The pilot's camera of a racing quadcopter must tilt from level to at least 35° upward, be set by hand, and then stay put through crashes. The camera weighs 9.5 g and measures 23 mm across its side bosses. Its M2 pivot holes lie on an axis 13.5 mm above the deck. A second M2 hole in each side lies 6.5 mm from the pivot; it stands straight below when the camera looks up 22.5°.

Under and behind the pivot the camera's body sweeps a radius of 11.6 mm. The deck offers two 2.2 mm holes, 8 mm apart, 9 mm behind the pivot axis; M2 pan heads stand 1.6 mm high. The lens looks forward and needs a free view. One per craft, 1,000 a year.

Two side walls joined by a floor suggest a bent U. At 1,000 a year a laser-cut blank with two bends needs only a simple mandrel. Aluminium 5052 at 1.2 mm folds round an inside radius of 1.2 mm without cracking.

The walls are 23 mm apart inside, to fit the bosses, and only 10 mm wide, so they stay out of the lens's view. Each has a 2.2 mm pivot hole. Below it a curved slot of 6.5 mm radius spans 45°. The second screw runs in this slot, stops the camera at 0 and 45°, and locks it when tightened. At the slot's ends 1.4 mm of wall remains.

The floor clears the swinging camera by 0.7 mm. A screw head under the pivot would stand 10.7 mm below it, inside the sweep. So a tongue, 14 mm wide, reaches 12 mm back to the deck's holes, where the heads are clear.

The part in build123d (millimetres):

```python
"""Camera bracket."""

from build123d import *

PLATE_T = 1.5
ARM_T = 4
SPACER_L = 5
ARM_BOLT_L = 16  # the craft stands on the ends of its arm bolts
BOTTOM_Z = ARM_BOLT_L - (PLATE_T + ARM_T + SPACER_L + PLATE_T)
ARM_Z = BOTTOM_Z + PLATE_T + SPACER_L
DECK_Z = ARM_Z + ARM_T
POST_Z = DECK_Z + PLATE_T
M2_HOLE = 2.2
CORNER_R = 2.5
CAMERA_Y = -68
CAMERA_Z = 29.5
CAMERA_RANGE = (0, 45)
CAMERA_W = 22
CAMERA_BOSS = (4, 0.5)
BRACKET_T, BRACKET_W, BRACKET_R = 1.2, 10, 1.2
BRACKET_HOLE, BRACKET_FOOT = (4, 9), (14, 12)  # its foot reaches back, and its screws stand clear of the camera's swing
TILT_SCREW_R = 6.5  # a second screw in each side runs in a curved slot, whose ends stop the camera
BRACKET_SPAN = CAMERA_W + 2 * CAMERA_BOSS[1]
BRACKET_HOLES = [(s * BRACKET_HOLE[0], CAMERA_Y + BRACKET_HOLE[1]) for s in (-1, 1)]


def tilt_slot():
    """Under a pivot at the origin."""
    sweep = CAMERA_RANGE[1] - CAMERA_RANGE[0]
    with BuildSketch(mode=Mode.PRIVATE) as slot:
        SlotArc(Edge.make_circle(TILT_SCREW_R, start_angle=270 - sweep / 2, end_angle=270 + sweep / 2), M2_HOLE)
    return slot.face()


pivot, inside, outside = CAMERA_Z - POST_Z, BRACKET_SPAN / 2, BRACKET_SPAN / 2 + BRACKET_T
with BuildPart() as bracket:
    with BuildSketch(Plane.XZ):
        RectangleRounded(2 * outside, 4 * pivot, BRACKET_R + BRACKET_T, align=(Align.CENTER, Align.MIN))
        with Locations((0, BRACKET_T)):
            RectangleRounded(2 * inside, 4 * pivot, BRACKET_R, align=(Align.CENTER, Align.MIN), mode=Mode.SUBTRACT)
    extrude(amount=BRACKET_W, both=True)
    with BuildSketch(Plane.YZ):
        SlotCenterToCenter(2 * pivot, BRACKET_W, rotation=90)
        with Locations((0, pivot)):
            Circle(M2_HOLE / 2, mode=Mode.SUBTRACT)
            add(tilt_slot(), mode=Mode.SUBTRACT)
    extrude(amount=2 * outside, both=True, mode=Mode.INTERSECT)
    with BuildSketch():
        RectangleRounded(*BRACKET_FOOT, CORNER_R, align=(Align.CENTER, Align.MIN))
    extrude(amount=BRACKET_T)
    fillet(bracket.edges().filter_by(Axis.Z).filter_by(lambda e: abs(e.center().X) < BRACKET_FOOT[0] / 2 + 0.1 and e.center().Y < BRACKET_W / 2 + 0.1), BRACKET_R)
    with Locations(*[(x, y - CAMERA_Y) for x, y in BRACKET_HOLES]):
        Hole(M2_HOLE / 2)

result = bracket.part
```
